A 58 kg walking robot needs the rigid part of its foot. The origin is the ankle axis in the foot's mid-plane; x points forward, z up.

- The shin's end, 28 mm wide over its bush flanges, turns about a 12 mm pin at the origin and sweeps a radius of 49 mm in front of it.
- A push rod, 8 mm wide, acts on a 10 mm pin at x = 22, z = 0. The rod's middle lies 6.5 mm outboard of the foot's mid-plane.
- Both pins must stand still in the foot. Head and circlip of each bear 17 mm either side of the mid-plane, are up to 2 mm high, and need 19 mm of room on the ankle pin and 17 mm on the rod's.
- The floor is at z = −62. A rubber sole, 20 mm thick at heel and ball, goes between.
- The rod pushes or pulls with up to 5.4 kN, the ankle pin bears up to 6 kN, and 565 N from the floor act up to 127 mm ahead of the ankle.
- Low mass matters, as the foot swings with every step.
- 100 a year, for dry indoor floors.

Low mass and two highly loaded pins lead to 7075, milled from plate. At 100 a year no forging die pays.

The foot is a fork. A slot 28.1 mm wide, from x = −48 to 66, goes right through and clears the shin's sweep. The foot is 38 mm wide overall. A round recess, 2 mm deep, at each end of a pin lets heads and circlips lie flush. That leaves 2.95 mm of cheek at each pin, or 2.45 mm behind the lead-in. The rod runs 6.5 mm off the mid-plane, so the outer cheek takes more than half of its force: 5,400 × (15.28 + 6.5) / 30.55 = 3,850 N. The 10 mm pin then presses there with 3,850 / (10 × 2.45) = 157 MPa, which 7075 stands.

Both holes are reamed through in one go, 0.03 mm under nominal, so they line up and grip the pins.

The flat underside at z = −42 runs from x = −72 to 150, past the furthest floor load. The profile falls from the ankle to 5 mm at the toe, as the bending moment does. A hollow 6 mm deep under the instep saves weight.

The part in build123d (millimetres):

```python
"""Foot."""

import math
from types import SimpleNamespace
from build123d import *

PRESS = 0.03  # interference of pressed shafts
LEAD = 0.5  # lead-in chamfers
SUB = Mode.SUBTRACT
X, Y, Z = Vector(1, 0, 0), Vector(0, 1, 0), Vector(0, 0, 1)
LARGE = SimpleNamespace(
    name="Large", od=110, band=(106, -5, -43), waist=[(104.5, -47, -64), (99, -20, -39)], mount=(96, 8), output=(38, 6, 5), dowel=5,  # band, waists: diameter, from, to; bolt circles: diameter, count, thread
    pins=((0, 180), 3.5),  # the carrier's dowels: angles, z of their ends
    mount_dowels=(45, 135, 225, 315), key=(5, -15.5, (20, -20, 95, -95)),  # key: the radial pin that clocks it in a clamp: diameter, z, angles of its holes
    bearing=(50, 80, 13), rollers=(64.3, 4.9), seal=(60, 70), hub=10.5, gear_width=16, gear_pitch=80, gear_rim=88, gear_faces=(3.4, 7.5), gear_screws=(88, 6, 3, 25), gear_pin=4, shield=2.5,
    stator=100, stack=20, overhang=3.5, stator_bore=75, rim=2.5, slots=36, poles=40, rotor_bore=62, lead=2.2, lead_pitch=15,
    pin_room=1.2,  # the sockets' pins stand over the end turns, so stator and gear screws lie this much further from the board
    rotor_bearing=(20, 32, 7), shaft_bore=17, tube=(12, 13, 13.5), code_ring=(41, 56), output_ring=30, read_at=(24.3, 11.2),  # tube: bore, seats, body; read_at: radii of the two encoder chips
    gap_pad=(-30.5, 15, 42), socket_angle=20, cap_screws=(50, 102, 154, 206, 258, 310), cap_hole=14.5)  # gap_pad: x, long, wide
SMALL = SimpleNamespace(
    name="Small", od=80, band=(74.5, -15, -47), waist=[(70, -17.5, -31)], mount=(69, 6), output=(21, 4, 4), dowel=4,
    pins=((0, 180), 3.5), mount_dowels=(0, 180), key=(3, -12, (0,)),
    bearing=(30, 55, 10), rollers=(42.1, 3.8), seal=(38, 47), hub=9, gear_width=12, gear_pitch=55, gear_rim=60.5, gear_faces=(2.6, 4.8), gear_screws=(61, 4, 2.5, 20), gear_pin=3, shield=2,
    stator=70, stack=15, overhang=3, stator_bore=51, rim=2, slots=24, poles=28, rotor_bore=40, lead=1.8, lead_pitch=20, pin_room=0,
    rotor_bearing=(15, 24, 5), shaft_bore=12, tube=(7, 8, 8.5), code_ring=(29, 44), output_ring=24, read_at=(18.4, 8.2),
    gap_pad=(-20.5, 9, 30), socket_angle=30, cap_screws=(70, 180, 290), cap_hole=9.5)
CARRIER_PLATE = 2
GEAR_GAP = 0.2
CODE_RING = 1.6
CODE_GAP = 1.4
PROUD = 1  # the output stands this far out of the housing
LIP = 3.5  # housing's front wall, which holds the seal
PCB = 1.6
THERMISTOR_PITCH = 2.5
BOARD_ROOM = 6.9  # behind the driver board
CAP_FLOOR = 2
for size in (LARGE, SMALL):
    size.z_bearing = -PROUD - LIP
    size.z_gear = size.z_bearing - size.bearing[2]
    size.z_shield = size.z_gear - size.gear_width
    size.z_plate = size.z_gear - CARRIER_PLATE  # no output screw reaches so far
    size.z_planets = (size.z_shield + 0.5, size.z_plate - GEAR_GAP - size.gear_faces[1])  # rear faces of the two stages
    size.z_heads = size.z_shield - size.shield + size.pin_room  # seats of the gear screws on the shield's rim
    size.z_stack = size.z_heads - 2.5 - size.overhang
    size.z_rotor = size.z_stack - size.pin_room - size.stack - 1.5  # rear face of rotor cup and shaft
    size.z_board = size.z_rotor - (CODE_RING + CODE_GAP)
    size.z_rear = size.z_board - PCB - BOARD_ROOM
    size.length = CAP_FLOOR - size.z_rear
    size.gear_od, size.rear_bore = size.stator - 2 * size.rim, size.stator + 3
    size.z_bearings = (size.z_shield - 1.5 - size.rotor_bearing[2], size.z_rotor + 7)  # rear faces of the rotor's two bearings
    size.leads = [polar((size.gear_od + size.stator_bore) / 4, 180 + k * size.lead_pitch) for k in (-1, 0, 1)]
    size.thermistor = [(end * THERMISTOR_PITCH / 2, (size.gear_od + size.stator_bore) / 4 + 1) for end in (1, -1)]  # on the board, which lies face down
    size.mouth = size.rear_bore / 2 - 2
QUICK = SimpleNamespace(**vars(SMALL) | {"name": "Quick", "stack": 10})  # the shorter motor in the small drives of arm twist and elbow
KNEE_SIZE = SimpleNamespace(**vars(LARGE) | {"output": (42, 8, 5), "pins": ((0, 180), -3.5), "bearing": (55, 80, 13)})
ANKLE_SIZE = SimpleNamespace(**vars(SMALL) | {"output": (22, 6, 4), "pins": ((0, 180), -3.5)})
SHIN = 400
ANKLE_DRIVE = (-14, -126)
ANKLE = SimpleNamespace(lever=22, lead=0, pin=10, bush=(10, 12, 8), eye=16, shank=(8, 10, 12, 8), belly=None, crank=4.5, hub=34, lobe=6.6, column=[(0, 0, 7)], post=(8.7, 10, 17.5), recess=None,
                        slotted=False, screw=16, washer=15, drive=ANKLE_SIZE, span=math.hypot(ANKLE_DRIVE[0], SHIN + ANKLE_DRIVE[1]))
ANKLE_BUSH = (12, 14, 9)
CIRCLIPS = {12: SimpleNamespace(groove=11.5, thick=1, band=1.8, lug=3.3, room=19), 10: SimpleNamespace(groove=9.6, thick=1, band=1.8, lug=3.3, room=17)}  # DIN 471
PIN_RECESS = 2  # for the heads and circlips of the foot's pins
FOOT_HALF, FOOT_FORK, FOOT_UNDER, FOOT_SLOT = 19, 14.05, -42, (-48, 66)
FOOT_OUTLINE = [(-72, FOOT_UNDER), (150, FOOT_UNDER), (150, -37), (85, -27, 200), (50, -11, 60), (29, 8, 20), (-4, 17, 14), (-72, -35)]
FOOT_FLANK, FOOT_HOLES = [(-70, -38, 3.2), (128, -38, 3.2), (78, -28.5), (46, -14, 12), (-38, -14, 5)], (95, 142)  # the recess in each side; x of two holes in the instep
TOE_HOLLOW = (72, 112, 6)  # from x, to x, deep


def seat(at, up, x=None):
    """A place whose z axis is up."""
    return Plane(origin=at, x_dir=x, z_dir=up).location


def polar(radius, angle, centre=(0, 0)):
    return centre[0] + radius * math.cos(math.radians(angle)), centre[1] + radius * math.sin(math.radians(angle))


def arcs_and_lines(corners):
    """A sketch through corners, each one point or the three points of an arc."""
    with BuildSketch(mode=Mode.PRIVATE) as sketch:
        with BuildLine():
            for here, after in zip(corners, corners[1:] + corners[:1]):
                if len(here) == 3:
                    ThreePointArc(*here)
                if (after[0] - here[-1]).length > 1e-5:
                    Line(here[-1], after[0])
        make_face()
    return sketch.sketch


def outline(*points):
    """A polygon through (x, y) or (x, y, corner radius)."""
    spots, corners = [Vector(*p[:2]) for p in points], []
    for k, point in enumerate(points):
        if len(point) == 2:
            corners.append([spots[k]])
            continue
        back, on = (spots[k - 1] - spots[k]).normalized(), (spots[(k + 1) % len(spots)] - spots[k]).normalized()
        half, radius = math.acos(back.dot(on)) / 2, point[2]
        corners.append([spots[k] + back * radius / math.tan(half), spots[k] + (back + on).normalized() * (radius / math.sin(half) - radius), spots[k] + on * radius / math.tan(half)])
    return arcs_and_lines(corners)


def disc(diameter, *centres):
    with BuildSketch(mode=Mode.PRIVATE) as sketch:
        with Locations(*(centres or [(0, 0)])):
            Circle(diameter / 2)
    return sketch.sketch


def oblong(u0, u1, v0, v1, radius=0):
    return outline(*[(u, v, radius) if radius else (u, v) for u, v in ((u0, v0), (u1, v0), (u1, v1), (u0, v1))])


def pad(sketch, axis, start, end, mode=Mode.ADD, at=Location()):
    """Extrudes a sketch along an axis. It is drawn in (y, z) for "x", (x, z) for "y" and (x, y) for "z"."""
    plane, way = {"x": (Plane.YZ, X), "y": (Plane.XZ, Y), "z": (Plane.XY, Z)}[axis]
    return extrude(at * Pos(way * start) * plane.location * sketch, amount=end - start, dir=aim(at, way), mode=mode)


def lead_in(places, diameter):
    """Countersinks the mouths of holes; each place looks out of its hole."""
    with Locations(*places):
        Cone(diameter / 2, diameter / 2 + LEAD, LEAD, align=(Align.CENTER, Align.CENTER, Align.MAX), mode=SUB)


def aim(frame, way):
    return (frame * Pos(way)).position - frame.position


FOOT_PINS = {"Ankle pin": (ANKLE_BUSH[0], (0, 0)), "Ankle rod pin": (ANKLE.pin, polar(ANKLE.lever, ANKLE.lead))}
LARGE.motor, SMALL.motor, QUICK.motor = (3.2, 8.9, 3300, (500, 95, 196)), (1.12, 3.15, 3200, (197, 42, 82)), (0.75, 2.1, 4200, (131, 42, 56))
LARGE.grams, LARGE.number, LARGE.rings, LARGE.kilonewtons = (157, 113, 162, 10), 6804, (12, 6), 20.9
SMALL.grams, SMALL.number, SMALL.rings, SMALL.kilonewtons = (71, 49, 62, 6), 6802, (4.7, 2.4), 8.36
for size, base in ((KNEE_SIZE, LARGE), (ANKLE_SIZE, SMALL)):
    size.motor, size.grams = base.motor, base.grams

with BuildPart() as foot:
    pad(outline(*FOOT_OUTLINE), "y", -FOOT_HALF, FOOT_HALF)
    pad(oblong(*FOOT_SLOT, -FOOT_FORK, FOOT_FORK, 6), "z", FOOT_UNDER, 20, SUB)
    pad(oblong(*TOE_HOLLOW[:2], 1 - FOOT_FORK, FOOT_FORK - 1, 6), "z", FOOT_UNDER, FOOT_UNDER + TOE_HOLLOW[2], SUB)
    pad(disc(3.5, *[(x, 0) for x in FOOT_HOLES]), "z", FOOT_UNDER, 0, SUB)
    for end in (1, -1):
        pad(outline(*FOOT_FLANK), "y", end * (FOOT_HALF - PIN_RECESS), end * FOOT_HALF, SUB)
    for size, spot in FOOT_PINS.values():
        pad(disc(size - PRESS, spot), "y", -FOOT_HALF, FOOT_HALF, SUB)
        for end in (1, -1):
            pad(disc(CIRCLIPS[size].room, spot), "y", end * (FOOT_HALF - PIN_RECESS), end * FOOT_HALF, SUB)
            lead_in([seat((spot[0], end * (FOOT_HALF - PIN_RECESS), spot[1]), Y * end)], size - PRESS)

result = foot.part
```
